A walking robot lands on its metal foot plates with up to 1,100 N. Between plate and tread it needs a cushion that also gives the tread a flat bed.

Datum: x forward from the ankle, z = 0 at the plate's underside, mm.
- The plate's outline, symmetric about y = 0, has corners (x, y, radius): (146, 23, 14), (132, 46, 40), (75, 56, 200), (−25, 44, 200), (−100, 52, 60), (−131, 32, 22).
- Its underside is flat at heel and toe. It rises from x = −97 to −79, stays at z = 9 until x = 22, and is down again at x = 40; the bends have 12 radius.
- The tread, a flat rubber sheet 3 thick, is bonded underneath. The floor may lie up to 10 below the plate.
- The foot mustn't wobble when the robot stands. Dry indoor floors.
- 60 a year; left and right feet are alike.

Cushioning asks for thickness, steady standing for little of it. I take 5 mm under heel and toe, which with the tread puts the floor 8 mm below the plate. Spread over the foot the landing load is only about 0.04 MPa, so the rubber gives mainly at edges and small stones.

Under the arch the sole is 14 mm thick. It fills the hollow completely, so the underside is one flat face and the tread is supported and bonded all over.

Natural rubber springs back quickly and bonds well to metal and to the tread. Sheet could be cut to the outline but not to the arch, and milling rubber is slow and rough. The sole is therefore pressed in a two-part mould. All side walls stand upright and there are no undercuts, so the mould stays simple, and one serves both feet because the outline is symmetric.

CAD program (FreeCAD, mm):

```python
"""Sole. Here z = 0 is the ankle's axis, 54 above the floor; the plate's underside at heel and toe, the brief's z = 0, lies at z = -46."""

import math

import FreeCAD as App
import Part
from FreeCAD import Vector

ANKLE_H = 54
FOOT_PLAN = [(146, 23, 14), (132, 46, 40), (75, 56, 200), (-25, 44, 200), (-100, 52, 60), (-131, 32, 22)]
TREAD_T = 3
SOLE_T = 5
ARCH_H = 9
ARCH = (-97, -79, 22, 40)


def side(y):
    """A sketch plane with x and z as its two ways; it looks toward -y."""
    return App.Placement(Vector(0, y, 0), App.Rotation(Vector(1, 0, 0), 90))


def level(z):
    return App.Placement(Vector(0, 0, z), App.Rotation())


def outline(plane, corners):
    """A closed face through corners (u, v) or (u, v, radius)."""
    points = [Vector(c[0], c[1], 0) for c in corners]
    bends = []  # start, middle and end of the outline's turn at each corner
    for i, corner in enumerate(corners):
        p = points[i]
        if len(corner) == 2:
            bends.append((p, None, p))
            continue
        radius = corner[2]
        back = (points[i - 1] - p).normalize()
        ahead = (points[(i + 1) % len(points)] - p).normalize()
        half = back.getAngle(ahead) / 2
        reach = radius / math.tan(half)
        middle = p + (back + ahead).normalize() * (radius / math.sin(half) - radius)
        bends.append((p + back * reach, middle, p + ahead * reach))
    edges = []
    for i, (start, middle, end) in enumerate(bends):
        edges.append(Part.LineSegment(bends[i - 1][2], start).toShape())
        if middle is not None:
            edges.append(Part.Arc(start, middle, end).toShape())
    return Part.Face(Part.Wire(edges)).transformed(plane.toMatrix())


def slab(plane, corners, thickness):
    return outline(plane, corners).extrude(plane.Rotation.multVec(Vector(0, 0, thickness)))


def foot_plan(z):
    return outline(level(z), FOOT_PLAN + [(x, -y, r) for x, y, r in FOOT_PLAN[::-1]])


def arch(z):
    """The foot plate's line from heel to toe, raised under the ankle."""
    return [(-150, z), (ARCH[0], z, 12), (ARCH[1], z + ARCH_H, 12), (ARCH[2], z + ARCH_H, 12), (ARCH[3], z, 12), (160, z)]


SOLE_TOP = TREAD_T + SOLE_T - ANKLE_H


def make_sole():
    sole = slab(side(60), arch(SOLE_TOP) + [(160, -ANKLE_H), (-150, -ANKLE_H)], 120)
    return sole.common(foot_plan(TREAD_T - ANKLE_H).extrude(Vector(0, 0, ANKLE_H)))


result = make_sole()
Part.show(result)
```
